A row of LEDs lights the front of a balancing board through an opening in its painted belly shell. This part closes the opening and carries the LED board. In mm: x from the board's waist, y forward from the axle line, z up from it.

- Opening: a leaf shape with corners at (127, -10), (184, -10), (195, -28), (138, -28) in x and z. Two opposite corners are rounded to 15. The shell is cut about 0.2 mm outside this leaf all round.
- Shell's outer face: y = 90.5 at z = -10, curving back to y = 84 at z = -28.
- Screw seats inside the shell, facing up: (124.5, 79.5) and (198, 79.5) in x and y, at z = -21, for 2.9 mm tapping screws.
- LED board: 46 x 17 x 1, centred at x = 161, z = -19, front face at y = 77.
- It is fitted from inside and meets grit, splashes and kicks.
- 100,000 a year.

It must pass light and survive kicks, which points to polycarbonate, moulded in a polished tool so that it comes out clear.

The lens is a shallow cup with 1.7 mm walls. Its front follows the shell's curve but stands about 0.4 mm proud of it, so its edge will take some scrapes. Its sides follow the leaf shape with 0.6° of draft and narrow toward the front, so it slides into the opening from inside. The cup is open behind and ends at y = 77, where the LED board is glued across its back edge. The hollow leaves the LEDs about 6 to 12 mm of depth in which to spread their light.

A 2 mm thick tab at each end rests on a screw seat. The tabs are forked: their 3.2 mm slots are open at the back, which lets the lens shift a little in y until it sits right in the opening. Two screws then hold it.

The lens alone would not keep splashes and grit out: a gap of 0.3 to 0.5 mm runs all round it, straight into the shell. So once the screws are in, a 3 mm bead of silicone is run from inside round the whole joint between lens and shell. It takes a bent nozzle only 1.5 mm across: the tabs end 2 to 3 mm behind the shell's wall, and the bead must fill that space too, while at the lens's lower outer corner the post under the screw seat stands just 2 mm away. The silicone is a neutral-cure alkoxy type, as others can craze polycarbonate. The shell then rests for a day while the bead cures, and a broken lens has to be cut free.

The part in CadQuery (millimetres):

```python
"""Right lamp lens.

The left lens is drawn first, with its front toward -y; the last step mirrors it, so that the right lens faces +y as in the brief."""

import math
import cadquery as cq

BOTTOM_ROWS = [
    (0, 34.5, 34.5, 32.5, 0.56), (12, 35, 35, 32.5, 0.56), (24, 37.5, 36.5, 34, 0.56), (36, 42.5, 39, 37, 0.57),
    (48, 50, 42.5, 41, 0.58), (60, 58.5, 46, 45, 0.59), (72, 67, 49, 49, 0.60), (84, 75.5, 51, 52, 0.61),
    (96, 83, 52, 55, 0.62), (108, 88.5, 52.5, 57, 0.62), (120, 91.5, 52.5, 58, 0.62), (132, 92, 52.5, 58, 0.62), (256, 92, 52.5, 58, 0.62),
]
SKIN_FROM, SKIN_TO, SKIN_STEP = -4, 256, 10
SIDE_DRAFT = 2
LAMP, LAMP_R = [(127, -10), (184, -10), (195, -28), (138, -28)], 15
LAMP_BACK = 77
LENS_WALL = 1.8
LAMP_TAB_Z = -21
LAMP_TAB_T = 2
LAMP_SCREWS = [(124.5, 79.5), (198, 79.5)]
LAMP_BOARD_X = 161


def slope(degrees):
    return math.tan(math.radians(degrees))


def row_at(rows, x):
    """The sizes at x, on curves that pass through the rows and never overshoot them."""

    def rate(j, i):
        return (rows[j + 1][i] - rows[j][i]) / (rows[j + 1][0] - rows[j][0]) if 0 <= j < len(rows) - 1 else 0

    def tangent(j, i):
        before, after = rate(j - 1, i), rate(j, i)
        return 2 * before * after / (before + after) if before * after > 0 else 0

    k = min(max(sum(row[0] <= x for row in rows) - 1, 0), len(rows) - 2)
    step = rows[k + 1][0] - rows[k][0]
    t = min(max((x - rows[k][0]) / step, 0), 1)
    return [
        (1 + 2 * t) * (1 - t) ** 2 * rows[k][i] + t * (1 - t) ** 2 * step * tangent(k, i)
        + t * t * (3 - 2 * t) * rows[k + 1][i] + t * t * (t - 1) * step * tangent(k + 1, i)
        for i in range(1, 5)
    ]


def hull(inset):
    """The smooth body of the half below the seam, lying inset under the skin."""
    rows, sections = BOTTOM_ROWS, []
    for x in range(SKIN_FROM, SKIN_TO + 1, SKIN_STEP):
        half, high, corner, full = row_at(rows, x)
        before, after = row_at(rows, x - 4), row_at(rows, x + 4)
        across, up = (math.hypot(1, (after[i] - before[i]) / 8) for i in (0, 1))
        half, high, corner = half - inset * across, high - inset * up, corner - inset * across
        lean = slope(SIDE_DRAFT) * across * full * high
        poles = [(half, 0), (half - lean, full * high), (half - (1 - full) * corner, high), (half - corner, high)]
        rear, front = ([cq.Vector(x, way * y, -z) for y, z in poles] for way in (1, -1))
        sections.append(cq.Wire.assembleEdges([
            cq.Edge.makeBezier(rear),
            cq.Edge.makeLine(rear[-1], front[-1]),
            cq.Edge.makeBezier(front[::-1]),
            cq.Edge.makeLine(front[0], rear[0]),
        ]))
    return cq.Workplane(obj=cq.Solid.makeLoft(sections))


def lamp_outline():
    """The lamp's leaf shape as seen from the front, lying at the lamp's back."""
    wire = cq.Wire.makePolygon([cq.Vector(x, -LAMP_BACK, z) for x, z in LAMP], close=True)
    corners = sorted(wire.Vertices(), key=lambda v: v.X)
    wire = wire.fillet2D(LAMP_R, corners[1:3])
    corners = sorted(wire.Vertices(), key=lambda v: v.X)
    return wire.fillet2D(2.5, [corners[0], corners[-1]])


def lamp_body(inset, skin_inset):
    """The drafted leaf shape, drawn inset from its outline and ending skin_inset under the skin."""
    return (
        cq.Workplane("XZ", origin=(0, -LAMP_BACK, 0))
        .newObject([lamp_outline()])
        .toPending()
        .offset2D(-inset)
        .extrude(93 - LAMP_BACK, taper=0.6)
        .intersect(hull(skin_inset))
    )


def make_left_lamp_lens():
    hollow = lamp_body(LENS_WALL, LENS_WALL)
    lens = lamp_body(0.1, 0.1)  # a bead of silicone, run from inside, seals the gap round it
    for x, y in LAMP_SCREWS:  # a forked tab at each end
        tip = x + math.copysign(3.5, x - LAMP_BOARD_X)
        low, high = LAMP_TAB_Z - 0.02, LAMP_TAB_Z + LAMP_TAB_T + 0.02
        tab = (
            cq.Workplane("XZ", origin=(0, -LAMP_BACK, 0))
            .polyline([(tip, low), (LAMP_BOARD_X, low), (LAMP_BOARD_X, high), (tip, high)])
            .close()
            .extrude(y + 3.5 - LAMP_BACK, taper=0.6)
        )
        slot = (
            cq.Workplane("XY", origin=(x, -y + 2, LAMP_TAB_Z - 0.1))
            .slot2D(4 + 3.2, 3.2, 90)
            .extrude(LAMP_TAB_T + 0.2)
        )
        lens = lens.union(tab).cut(slot)
    return lens.cut(hollow)


result = make_left_lamp_lens().mirror("XZ")
```
